Please design the part that closes the back of a servo motor's housing, carries the rear bearing and takes the power connector. Zero is the housing joint, positive rearwards; heights are from the shaft axis.

- Housing: bore 121, M6 screws at (36, 59) and its quarter turns, 1.5 cord O-ring.
- Bearing: 47 outside, from 12 to 26. It must slide but not creep. A wave washer needs 1.5 mm behind it and pushes with 155 N. Side load is 250 N.
- A fixed lead guard, bore 58.4, ends at 12 and must overlap the bearing's boss.
- Encoder cover: joint at 33, bore 84, O-ring, four M4 on a 100 circle at 0°. Encoder: two M3 on a 60 circle at 0° and 180°. The 12 mm shaft tail passes through.
- Connector: flat seat 72 up, centred at 17, M3 on a 22 square. A 7 x 17 mm plug passes down under it.
- One M4 earth point inside.

12,000 a year, IP65, up to 115 °C.

Two spigots, a bearing seat and a side opening in one piece call for a die casting in A380. One slide forms the lead way under the connector; the spigots and seat are turned.

The seat is bored to 47.02 mm so the outer ring slides as the motor warms. A groove halfway along it takes an O-ring, which grips the ring against creep. The floor is at 27.5 mm, leaving the washer its 1.5 mm.

The bearing boss starts at 9 mm, so the guard overlaps it by 3 mm. At 56.4 mm across its root it stays clear of the guard's bore. Four 3 mm ribs tie it to the wall. The M4 bosses are deep enough that the blind threads don't break into the sealed room.

The lead way lies across the shaft. It is 19 x 15 mm at the seat, centred at 15 mm, and tapers to about 18 mm wide, enough for the plug's 17 mm. The top M4 boss closes the way's inner end from 19 mm rearwards, which leaves 11 mm open for the plug's 7 mm: the plug goes in turned across the shaft, and moves 2 mm forwards to pass the boss. A way along the shaft, 24 mm long, keeps only 13.5 mm open there for the plug's 17 mm, and on end the plug, 11 mm deep, leaves only 2.5 mm for leads 3.2 mm thick. The pad is cored from the rear under its two rear screw holes. Beside the way it stays solid, 6.5 to 10 mm thick, so the first castings should be cut there to look for pores. The earth boss is faced, and stays bare of paint.

The model, in build123d:

```python
"""Rear shield. Z counts rearwards from the motor's mounting face, so the housing joint, the brief's zero, is at Z = 179; Y is up."""

import functools
import math
from build123d import *

FRAME = 130
BODY_D, RAIL_IN, RAIL_OUT = 129, 17, 42.5
HOUSING_REAR = 179
SHIELD_REAR = 212
BODY_SCREW_AT = (36, 59)
M6_CLEAR = 6.6
LUG, LONG_LUG = 10, 30
CUP_D = 125
STOCK, DRAFT, CORE_DRAFT, FLOOR_R = 0.5, 1, 2, 1
INNER_RIB = 3
LUG_FLOOR = 3.5
RAIL_WALL = 2.5
RAIL_PIN = (37.3, 52.4)
FRONT_BORE = 123
REAR_BORE = 121
COVER_BORE = 84
SPIGOT_L, SPIGOT_PLAY, SPIGOT_WALL = 6, 0.08, 2.8
GLAND_DEPTH = 1.15
GLAND_W = 2.1
GLAND_FROM = 1.5
LEAD_IN = 0.5
REAR_BEARING, REAR_BEARING_Z, REAR_BOSS_END = (20, 47, 14), 191, 188
CREEP_RING_Z, CREEP_GLAND = REAR_BEARING_Z + REAR_BEARING[2] / 2, 1.3
WAVE_GAP = 1.5
REAR_FLOOR = REAR_BEARING_Z + REAR_BEARING[2] + WAVE_GAP
TETHER_CIRCLE = 60
COVER_SCREW_CIRCLE = 100
EARTH_AT = (44, 135)  # radius and angle
EARTH_Z, EARTH_BOSS = 195, 8
POWER_AT = (0, 72, 196)
PAD_W = 32
BASE_SCREWS = 22
PAD_WAY_AT = (0, 72, 194)  # ahead of the connector's middle, so that the plug passes the top M4 boss
PAD_WAY = (19, 15, 4, 17)  # width across the shaft, length, corner, depth
SEAT_T = 5.5
PAD_CORE = (28, 7.4)
UP = (Align.CENTER, Align.CENTER, Align.MIN)
DOWN = (Align.CENTER, Align.CENTER, Align.MAX)


def lean(height, angle=DRAFT):
    """What a wall loses to its draft over a height."""
    return height * math.tan(math.radians(angle))


def polar(r, angle):
    return r * math.cos(math.radians(angle)), r * math.sin(math.radians(angle))


def turned(point, angle):
    x, y = point
    c, s = polar(1, angle)
    return x * c - y * s, x * s + y * c


BODY_SCREWS = [turned(BODY_SCREW_AT, a) for a in range(0, 360, 90)]
COVER_SCREWS = [polar(COVER_SCREW_CIRCLE / 2, a) for a in range(0, 360, 90)]
TETHER_SCREWS = [polar(TETHER_CIRCLE / 2, a) for a in (0, 180)]
BASE_HOLES = [(x * BASE_SCREWS / 2, y * BASE_SCREWS / 2) for x in (-1, 1) for y in (-1, 1)]
M3_HOLE = (3, 0.5, 7, 9)
M4_HOLE = (4, 0.7, 9, 11.5)


def half_section(points, rounds=None):
    """A section of (radius, z) corners to revolve about Z; rounds: {corner's number: radius}."""
    with BuildSketch(Plane.XZ) as sketch:
        Polygon(*points, align=None)
        for corner, radius in (rounds or {}).items():
            fillet(sketch.vertices().sort_by_distance((*points[corner], 0))[0], radius)
    return sketch.sketch


def body_outline(z):
    """The round body with its eight flat rails."""
    with BuildSketch(Plane.XY.offset(z)) as sketch:
        Circle(BODY_D / 2)
        with PolarLocations((RAIL_IN + RAIL_OUT) / 2, 4):
            Rectangle(RAIL_OUT - RAIL_IN, FRAME)
        fillet(sketch.vertices(), 0.8)
    return sketch.sketch


def drafted(sketch, height, angle=DRAFT):
    """A sketch drawn out along Z, its sides leaning in."""
    with BuildPart() as prisms:
        for face in sketch.faces():
            with BuildPart() as prism:
                extrude(face, amount=height, dir=(0, 0, 1))
                draft(prism.faces().filter_by(Plane.XY, reverse=True), Plane(face.center(), z_dir=(0, 0, height)), angle)
    return prisms.part


def pockets_of(sketch, depth):
    """Cored pockets with rounded floors."""
    with BuildPart() as pockets:
        add(drafted(sketch, depth, CORE_DRAFT))
        fillet(pockets.edges().group_by(Axis.Z)[0 if depth < 0 else -1], FLOOR_R)
    return pockets.part


def spigot(bore, face, way):
    """The turned outside of a spigot with its O-ring gland, from the joint face to its end."""
    r, floor = (bore - SPIGOT_PLAY) / 2, bore / 2 - GLAND_DEPTH
    along = [(r, 0), (r, GLAND_FROM), (floor, GLAND_FROM), (floor, GLAND_FROM + GLAND_W), (r, GLAND_FROM + GLAND_W),
             (r, SPIGOT_L - LEAD_IN), (r - LEAD_IN, SPIGOT_L)]
    return [(x, face + way * z) for x, z in along]


def rail_core(z, reach):
    """The pocket that keeps the walls of a cast rail even, out to x = reach; it opens against the end of the housing."""
    with BuildSketch(Plane.XY.offset(z)) as pocket:
        with Locations((math.copysign(RAIL_IN + RAIL_WALL, reach), FRAME / 2 - RAIL_WALL)):
            Rectangle(abs(reach) - RAIL_IN - RAIL_WALL, 20, align=(Align.MIN if reach > 0 else Align.MAX, Align.MAX))
        Circle(FRONT_BORE / 2 + 1, mode=Mode.SUBTRACT)
        fillet(pocket.vertices(), 1.2)
    return pocket.sketch


def connector_seat(at):
    """The plane of a connector's seat; its normal points up."""
    return Plane(origin=at, x_dir=(1, 0, 0), z_dir=(0, 1, 0))


def lead_way(at, width, length, corner, depth):
    """The cored way for the leads under a connector."""
    with BuildPart() as way:
        with BuildSketch(connector_seat(at).offset(2 * STOCK + 1)):
            RectangleRounded(width, length, corner)
        extrude(amount=-depth - 2 * STOCK - 1, taper=1.5)
    return way.part


def tapped(d, pitch, thread, drilled):
    """The room of a blind tapped hole that goes down from z = 0."""
    core = (d - pitch) / 2
    with BuildPart() as hole:
        revolve(half_section([(0, 0), (d / 2, 0), (d / 2, -thread), (core, -thread), (core, -drilled),
                              (0, -drilled - lean(core, 20))]), Axis.Z)
    return hole.part


REAR_WEB, REAR_RIB_TOP, REAR_HOLE, REAR_SLIDE_FIT = 208, 198, 16, 0.02
REAR_BORING = [((REAR_BEARING[1] + REAR_SLIDE_FIT) / 2 + LEAD_IN, REAR_BOSS_END), ((REAR_BEARING[1] + REAR_SLIDE_FIT) / 2, REAR_BOSS_END + LEAD_IN),
               ((REAR_BEARING[1] + REAR_SLIDE_FIT) / 2, REAR_FLOOR)]


def rear_lug_cores():
    """The pockets in the lugs"""
    face = HOUSING_REAR - STOCK
    with BuildPart() as cores:
        for angle, length in ((0, LUG), (90, LONG_LUG), (180, LUG), (270, LUG)):
            with Locations(Rot(0, 0, angle)):
                add(drafted(rail_core(face, BODY_SCREW_AT[0] - 5), LUG - LUG_FLOOR, CORE_DRAFT))
                add(drafted(rail_core(face, RAIL_WALL - RAIL_OUT), length - LUG_FLOOR, 1.5))
                with Locations((*RAIL_PIN, face)):
                    Cone(1.7, 1.45, LUG - LUG_FLOOR, align=UP)
    return cores.part


@functools.cache
def rear_shield_casting():
    face, back = HOUSING_REAR - STOCK, SHIELD_REAR + STOCK
    front, end = HOUSING_REAR - SPIGOT_L - STOCK, SHIELD_REAR + SPIGOT_L + STOCK
    inside, seat, boss = REAR_BORE / 2 - SPIGOT_WALL, REAR_BEARING[1] / 2 - STOCK, REAR_BEARING[1] / 2 + 4.7
    ring, outside, wall = COVER_BORE / 2 + STOCK, REAR_BORE / 2 + STOCK, inside - lean(REAR_RIB_TOP - front)
    with BuildPart() as shield:
        add(drafted(body_outline(face), LUG + STOCK))
        # spigot, cup and the cover's spigot
        revolve(half_section([(0, front), (outside, front), (outside + lean(SPIGOT_L, CORE_DRAFT), face), (CUP_D / 2 + lean(back - face), face),
                              (CUP_D / 2, back), (ring + lean(SPIGOT_L, CORE_DRAFT), back), (ring, end), (ring - 4, end),
                              (ring - 4.5, SHIELD_REAR), (0, SHIELD_REAR)], {8: 1}), Axis.Z)
        with BuildSketch(Plane.XY.offset(face)) as long_lug:
            with Locations((-FRAME / 2, -RAIL_OUT)):
                Rectangle(FRAME / 4, RAIL_OUT - RAIL_IN, align=(Align.MIN, Align.MIN))
            fillet(long_lug.vertices(), 0.8)
        extrude(amount=LONG_LUG + STOCK, taper=DRAFT)
        # pad of the power connector, bridged to the two top lugs
        with BuildSketch(Plane.XY.offset(face)):
            with Locations((0, POWER_AT[1] + 2 * STOCK)):
                RectangleRounded(PAD_W + 0.6, 19, 1.5, align=(Align.CENTER, Align.MAX))
        extrude(amount=back - face, taper=DRAFT)
        with BuildSketch(Plane.XY.offset(face)):
            with Locations((0, FRAME / 2)):
                Rectangle(2 * RAIL_IN + 4, 10, align=(Align.CENTER, Align.MAX))
        extrude(amount=LUG + STOCK, taper=DRAFT)
        # room for the leads, the bearing boss, and the pockets between its ribs and the screw bosses
        revolve(half_section([(0, front), (inside, front), (wall, REAR_RIB_TOP), (0, REAR_RIB_TOP)]), Axis.Z, mode=Mode.SUBTRACT)
        revolve(half_section([(0, REAR_BOSS_END), (boss - lean(REAR_RIB_TOP - REAR_BOSS_END, CORE_DRAFT), REAR_BOSS_END), (boss, REAR_RIB_TOP),
                              (0, REAR_RIB_TOP)]), Axis.Z)
        with BuildSketch(Plane.XY.offset(REAR_RIB_TOP), mode=Mode.PRIVATE) as between_ribs:
            Circle(wall)
            Circle(boss, mode=Mode.SUBTRACT)
            with PolarLocations(0, 2, start_angle=45, angular_range=180):
                Rectangle(FRAME, INNER_RIB, mode=Mode.SUBTRACT)
            with PolarLocations(COVER_SCREW_CIRCLE / 2 + 4, 4):
                SlotCenterToCenter(8, 7, mode=Mode.SUBTRACT)
            with PolarLocations(TETHER_CIRCLE / 2 - 2, 2):
                SlotCenterToCenter(4, 6, mode=Mode.SUBTRACT)
            with Locations(polar(*EARTH_AT)):
                Circle(EARTH_BOSS / 2, mode=Mode.SUBTRACT)
            fillet(between_ribs.vertices(), 2)
        add(pockets_of(between_ribs.sketch, REAR_WEB - REAR_RIB_TOP), mode=Mode.SUBTRACT)
        with Locations((*polar(*EARTH_AT), REAR_RIB_TOP)):
            Cone(EARTH_BOSS / 2 - 0.2, EARTH_BOSS / 2, REAR_RIB_TOP - EARTH_Z + STOCK, align=DOWN)
        revolve(half_section([(0, REAR_BOSS_END), (seat, REAR_BOSS_END), (seat - lean(REAR_FLOOR - REAR_BOSS_END), REAR_FLOOR - STOCK),
                              (REAR_HOLE / 2 + 8, REAR_FLOOR - STOCK), (REAR_HOLE / 2 + 7.5, REAR_FLOOR + 1), (REAR_HOLE / 2 + 0.3, REAR_FLOOR + 1),
                              (REAR_HOLE / 2, SHIELD_REAR), (0, SHIELD_REAR)]), Axis.Z, mode=Mode.SUBTRACT)
        add(lead_way(PAD_WAY_AT, *PAD_WAY), mode=Mode.SUBTRACT)
        # the pad is cored from the rear, under its rear screw holes, up to a wall behind the lead way
        with BuildSketch(Plane.XY.offset(back)):
            with Locations((0, POWER_AT[1] - SEAT_T)):
                RectangleRounded(*PAD_CORE, 1.5, align=(Align.CENTER, Align.MAX))
        extrude(amount=PAD_WAY_AT[2] + PAD_WAY[1] / 2 + INNER_RIB - back, taper=DRAFT, mode=Mode.SUBTRACT)
        # cored leads of the screw holes
        with Locations(*[(x, y, face) for x, y in BODY_SCREWS]):
            Cone(M6_CLEAR / 2 - 0.3, M6_CLEAR / 2 - 0.3 - lean(LUG, CORE_DRAFT), LUG + STOCK, align=UP, mode=Mode.SUBTRACT)
        add(rear_lug_cores(), mode=Mode.SUBTRACT)
    return shield.part


front, end = HOUSING_REAR - SPIGOT_L, SHIELD_REAR + SPIGOT_L
with BuildPart() as shield:
    add(rear_shield_casting())
    revolve(half_section([(FRAME, HOUSING_REAR), *spigot(REAR_BORE, HOUSING_REAR, -1), (50, front), (50, REAR_BOSS_END),
                          *REAR_BORING, (0, REAR_FLOOR), (0, front - 5), (FRAME, front - 5)]), Axis.Z, mode=Mode.SUBTRACT)
    revolve(half_section([(FRAME, SHIELD_REAR), *spigot(COVER_BORE, SHIELD_REAR, 1), (0, end), (0, end + 5), (FRAME, end + 5)]),
            Axis.Z, mode=Mode.SUBTRACT)
    # gland of the ring that keeps the bearing from creeping
    with Locations((0, 0, CREEP_RING_Z)):
        Cylinder(REAR_BEARING[1] / 2 + CREEP_GLAND, GLAND_W, mode=Mode.SUBTRACT)
    with Locations(*[(x, y, HOUSING_REAR + LUG) for x, y in BODY_SCREWS]):
        Hole(M6_CLEAR / 2)
    with Locations(*[(x, y, SHIELD_REAR) for x, y in COVER_SCREWS]):
        add(tapped(*M4_HOLE), mode=Mode.SUBTRACT)
    with Locations(*[(x, y, SHIELD_REAR) for x, y in TETHER_SCREWS]):
        add(tapped(*M3_HOLE), mode=Mode.SUBTRACT)
    # the earth point is faced and stays bare
    with Locations(Location((*polar(*EARTH_AT), EARTH_Z), (180, 0, 0))):
        Cylinder(EARTH_BOSS / 2 + 1, 2 * STOCK, align=UP, mode=Mode.SUBTRACT)
        add(tapped(*M4_HOLE), mode=Mode.SUBTRACT)
    with Locations(connector_seat(POWER_AT)):
        Box(2 * PAD_W, 2 * PAD_W, 5, align=UP, mode=Mode.SUBTRACT)
        with Locations(*BASE_HOLES):
            Hole(M3_HOLE[0] / 2, SEAT_T + 2)

result = shield.part
```
